Datum: the load's centre, on top of the frame's rails; x rearward, y across.

- The load floor of a 200 kg factory carrier; it lifts off for access to the electrics.
- Rails: 30 mm wide, at y = ±210, ending at x = 235. A cross rail lies at x = −60.
- M6 threads in the frame at y = ±180, x = −260, −95 and 175.
- Surrounding edges: front panel at x = −285.75, side covers at y = ±275, rear cover at x = 285 with 40 mm inner corners. Side and rear covers are up to 2 mm above the datum, and loads overhang them.
- Fixtures: M8 screws at x = ±225, y = ±245. Steel pads 8 mm thick sit below these points, and a 30 mm square steel tube, 370 mm long, lies across the underside at x = 263.
- Loads: 200 kg on a ring 636 mm across, or about 500 N on each fixture point; 500 N sideways.
- Oil drips from loads.
- 120 a year.

The rails do the carrying, so the deck can be one flat 5 mm plate of S235, laser-cut and powder-coated. Its top stands 3 mm above the covers, which keeps an overhanging ring off them.

The fixture points lie 20 mm outside the rails. There 500 N bends the plate with 10 N m; over some 50 mm of width that is about 48 MPa. The M8 threads run through plate and pad, 13 mm in all, and are cut after the pads are welded on so that both line up.

The plate is about 568 × 547 mm. It leaves a 1.5 mm gap all round, which a sealing strip closes against oil. The four M8 holes run right through plate and pad, and left open they would let oil drip onto the electrics. So the deck is delivered with an M8 × 10 set screw in each, sunk 1 mm below the surface, which leaves it 2 mm short of the pad's underside. A removable thread sealant makes it tight and still lets it be wound out for a fixture, whose own screws go in with the same sealant. The rear corners have a 38.5 mm radius to follow the cover.

Six countersunk M6 screws hold it, with nothing standing above the surface. The countersinks are 3.4 mm deep, so each screw still has 1.6 mm of straight hole.

The model, in CadQuery:

```python
"""Deck. Its underside is at z = 0, on the rails; the load's centre is at x = 90."""

import cadquery as cq

HALF_LENGTH = 400
HALF_WIDTH = 300
FRONT_SEAM = -195
SEAM = 1.5
RIM = 25
REAR_R = 65
DECK_T = 5
TUBE = 30
RAIL_Y = 210
LUG = 30
DECK_LUG_X = (-170, -5, 265)
FIXTURE, FIXTURE_X = (450, 490), 90  # four M8 for load fixtures, through deck and pads; sealed set screws shut them when unused
SIDES = (-1, 1)  # left, right
CLEAR = {3: 3.4, 4: 4.5, 5: 5.5, 6: 6.6, 8: 9}
COUNTERSINK = 13.4


def corners(length, width, x=0, y=0):
    return [(x + a * length / 2, y + b * width / 2) for a in SIDES for b in SIDES]


LUG_OFF = (TUBE + LUG) / 2
DECK_SCREWS = [(x, s * (RAIL_Y - LUG_OFF)) for s in SIDES for x in DECK_LUG_X]

INSET = RIM + SEAM
FRONT = FRONT_SEAM + SEAM / 2
REAR = HALF_LENGTH - INSET

deck = (
    cq.Workplane("XY", origin=(FRONT, 0, 0))
    .box(REAR - FRONT, 2 * (HALF_WIDTH - INSET), DECK_T, centered=(False, True, False))
    .edges("|Z and >X")
    .fillet(REAR_R - INSET)
    .faces(">Z")
    .workplane(origin=(0, 0, DECK_T))
    .pushPoints(DECK_SCREWS)
    .cskHole(CLEAR[6], COUNTERSINK, 90)
    .pushPoints(corners(*FIXTURE, FIXTURE_X))
    .hole(8)
)

result = deck
```
